This is the left half of the fork that carries a robot's ball camera, 50 a year, outdoors. With the ball's centre as datum and y to the left, the right half meets it on y = 0, with M3 inserts at x = ±24 and 4 mm pegs at x = ±14, all at z = -45; a spindle flange lies under both at z = -52, with four screws on a 44 mm circle at 45 degrees and a 20 x 2.5 mm pilot, and the deck is at z = -67 round a 72 mm seal housing. The ball, 38.5 mm in radius with a flat at y = 30.5, tilts on a bearing of 10 mm bore from y = 25.5 to 30.5 and an O-ring down to 23.7; a 4 mm peg, 2.3 mm high at 14 mm radius and 60 degrees above the lens, must stop it at tilts of -40 and 100 degrees against 0.18 N m, and two 1.8 mm leads run from the bearing's bore to the spindle.

The leads must turn out of the pivot, down the cheek and in to the spindle. No drill follows that path and no simple mould forms it, so I print the half in PA12, with a 3.8 mm duct built in; fifty a year wouldn't pay for a mould anyway.

Splitting the fork on its middle plane lets it close round the finished ball. The cheek's face is at y = 31, 0.5 mm off the ball's flat. From it a hollow trunnion, milled to 10.04 mm, grips the bearing and runs on to y = 23, past the O-ring.

A curved groove, 4.6 mm wide and 2.1 deep, takes the ball's peg and stops it at both ends; the servo's full torque is only 0.18 / 0.014 = 13 N there. The foot has a skirt that hangs to 1 mm above the deck, over the seal housing, and sheds rain.

CAD program (OpenSCAD, mm):

```openscad
// Left yoke.

$fn = 96;

TILT_Z = 302;
TILT_RANGE = [-40, 100];  // the pan axis turns without end
DECK_Z = 235;
FOOT_R = 42;
WAIST_R = 37;
WAIST_Z = 283;
BALL_R = 38.5;
CHEEK_Y = 31;
CHEEK_R = 21;
CHEEK_FOOT = 18.5;
SCOOP_R = 37.5;
SKIRT_Z = DECK_Z + 1;  // inside of the skirt
SKIRT_R = 37.5;
YOKE_Z = 250;
BALL_PLAY = 0.8;
BALL_FLAT = 30.5;
TRUNNION_D = 10.04;
TRUNNION_END = 23;
// the tilt's end stops: a peg on each flat of the ball runs in a groove of the cheek
PEG_D = 4;
PEG_L = 2.3;
PEG_R = 14;
PEG_ANGLE = 60;
PEG_PLAY = 0.3;
// the way of the ball's two leads through the left cheek
DUCT_D = 3.8;
DUCT_Y = 34;
DUCT_Z = 258;
DUCT_R = 7.5;
YOKE_SCREW_X = 24;
YOKE_SCREW_Z = 257;
YOKE_PEG_X = 14;
SCREW_SEAT_Y = 7;
SPINDLE_PCD = 44;
SPINDLE_PILOT = [20, 2.5];
CLEAR_M3 = 3.4;

eps = 0.01;
fine = 192;  // facets of the large radii

foot = SKIRT_Z - TILT_Z;
floor_z = YOKE_Z - TILT_Z;
waist = WAIST_Z - TILT_Z;
screw_z = YOKE_SCREW_Z - TILT_Z;

// (y, z) points in the plane x = 0
DUCT = [
    [TRUNNION_END - 5, 1],
    [DUCT_Y, 1],
    [DUCT_Y, DUCT_Z - TILT_Z],
    [0, DUCT_Z - TILT_Z],
    [0, floor_z - 5]
];

function polar(r, degrees) = r * [cos(degrees), sin(degrees)];

function unit(v) = v / norm(v);

// centre of the circle through three points
function centre(a, b, c) =
    let (d = 2 * (a.x * (b.y - c.y) + b.x * (c.y - a.y) + c.x * (a.y - b.y)))
    [
        (a * a) * (b.y - c.y) + (b * b) * (c.y - a.y) + (c * c) * (a.y - b.y),
        (a * a) * (c.x - b.x) + (b * b) * (a.x - c.x) + (c * c) * (b.x - a.x)
    ] / d;

// shallow arc from a through b to c, bowed towards -x
function hollow_arc(a, b, c, steps = 24) =
    let (
        m = centre(a, b, c),
        r = norm(m - a),
        start = atan2(m.y - a.y, m.x - a.x),
        end = atan2(m.y - c.y, m.x - c.x)
    )
    [for (i = [0:steps]) m - polar(r, start + (end - start) * i / steps)];

module along_y(x, y, z) {
    translate([x, y, z]) rotate([-90, 0, 0]) children();
}

module room() {
    intersection() {
        union() {
            sphere(BALL_R + BALL_PLAY, $fn = fine);
            // the scoop under the window
            rotate([0, 90, 0]) cylinder(r = SCOOP_R, h = 2 * FOOT_R, $fn = fine);
        }
        cube([4 * FOOT_R, 2 * CHEEK_Y, 4 * FOOT_R], center = true);
    }
}

module column() {
    rotate_extrude($fn = fine)
        polygon(concat(
            hollow_arc([FOOT_R, foot], [FOOT_R - 3.6, (foot + waist) / 2], [WAIST_R, waist]),
            [for (i = [0:48]) polar(BALL_R, 90 * i / 48)],
            [[0, floor_z], [SKIRT_R - 1, floor_z], [SKIRT_R + 1, foot]]
        ));
}

module yoke() {
    difference() {
        column();

        // the two cheeks rise from the column
        rotate([90, 0, 0])
            linear_extrude(4 * FOOT_R, center = true)
                difference() {
                    translate([-2 * FOOT_R, waist - 1]) square([4 * FOOT_R, 2 * FOOT_R]);
                    circle(CHEEK_R, $fn = fine);
                    polygon([
                        [-CHEEK_FOOT, waist - 1 - eps],
                        [-CHEEK_FOOT, waist - 1],
                        polar(CHEEK_R, 187),
                        polar(CHEEK_R, -7),
                        [CHEEK_FOOT, waist - 1],
                        [CHEEK_FOOT, waist - 1 - eps]
                    ]);
                }

        room();

        // pilot and inserts for the spindle's flange
        translate([0, 0, floor_z - eps]) {
            cylinder(r = SPINDLE_PILOT[0] / 2 + 0.15, h = SPINDLE_PILOT[1] + 0.5 + eps);
            for (a = [45:90:315])
                rotate([0, 0, a])
                    translate([SPINDLE_PCD / 2, 0, 0])
                        cylinder(r = 2, h = 7 + eps);
        }
    }
}

module trunnion() {
    reach = CHEEK_Y - TRUNNION_END;
    r = TRUNNION_D / 2;
    rotate_extrude()
        polygon([
            [0, -eps],
            [r + 1.3, -eps],
            [r + 1.3, CHEEK_Y - BALL_FLAT],
            [r, CHEEK_Y - BALL_FLAT],
            [r, reach - 0.6],
            [r - 0.4, reach],
            [0, reach]
        ]);
}

module slot_arc(r, start, end, width, steps = 48) {
    w = width / 2;
    polygon(concat(
        [for (i = [1:steps - 1]) polar(r + w, start + (end - start) * i / steps)],
        [for (i = [0:steps]) polar(r, end) + polar(w, end + 180 * i / steps)],
        [for (i = [1:steps - 1]) polar(r - w, end + (start - end) * i / steps)],
        [for (i = [0:steps]) polar(r, start) + polar(w, start + 180 + 180 * i / steps)]
    ));
}

// The yoke is split on its middle plane, so that it closes round the ball
module yoke_half() {
    play = PEG_PLAY / PEG_R * 180 / PI;
    difference() {
        union() {
            intersection() {
                yoke();
                translate([-2 * FOOT_R, 0, -2 * FOOT_R]) cube(4 * FOOT_R);
            }
            translate([0, CHEEK_Y, 0]) rotate([90, 0, 0]) trunnion();
        }
        // the peg meets this groove's ends at the ends of the tilt's range
        translate([0, CHEEK_Y, 0])
            rotate([90, 0, 0])
                linear_extrude(2 * (BALL_FLAT + PEG_L + PEG_PLAY - CHEEK_Y), center = true)
                    slot_arc(
                        PEG_R,
                        PEG_ANGLE + TILT_RANGE[0] + play,
                        PEG_ANGLE + TILT_RANGE[1] - play,
                        PEG_D + 2 * PEG_PLAY
                    );
    }
}

module duct() {
    last = len(DUCT) - 1;
    rotate([90, 0, 90]) {
        // straight runs
        for (i = [0:last - 1]) {
            way = unit(DUCT[i + 1] - DUCT[i]);
            a = DUCT[i] + way * (i == 0 ? 0 : DUCT_R - eps);
            b = DUCT[i + 1] - way * (i == last - 1 ? 0 : DUCT_R - eps);
            translate([a.x, a.y, 0])
                rotate([0, 90, atan2(way.y, way.x)])
                    cylinder(d = DUCT_D, h = norm(b - a));
        }
        // bends
        for (i = [1:last - 1]) {
            inward = unit(DUCT[i - 1] - DUCT[i]) + unit(DUCT[i + 1] - DUCT[i]);
            c = DUCT[i] + DUCT_R * inward;
            translate([c.x, c.y, 0])
                rotate([0, 0, atan2(-inward.y, -inward.x) - 45])
                    rotate_extrude(angle = 90)
                        translate([DUCT_R, 0]) circle(d = DUCT_D);
        }
    }
}

difference() {
    yoke_half();
    duct();
    along_y(0, TRUNNION_END - eps, 0)
        cylinder(r1 = 3.4, r2 = 3.1, h = 6 + eps);
    for (side = [1, -1]) {
        along_y(side * YOKE_PEG_X, -eps, screw_z)
            cylinder(r = 2.15, h = 5 + eps);
        along_y(side * YOKE_SCREW_X, -eps, screw_z)
            cylinder(d = CLEAR_M3, h = FOOT_R);
        along_y(side * YOKE_SCREW_X, SCREW_SEAT_Y, screw_z)
            cylinder(r = 3.2, h = FOOT_R - SCREW_SEAT_Y);
    }
}
```
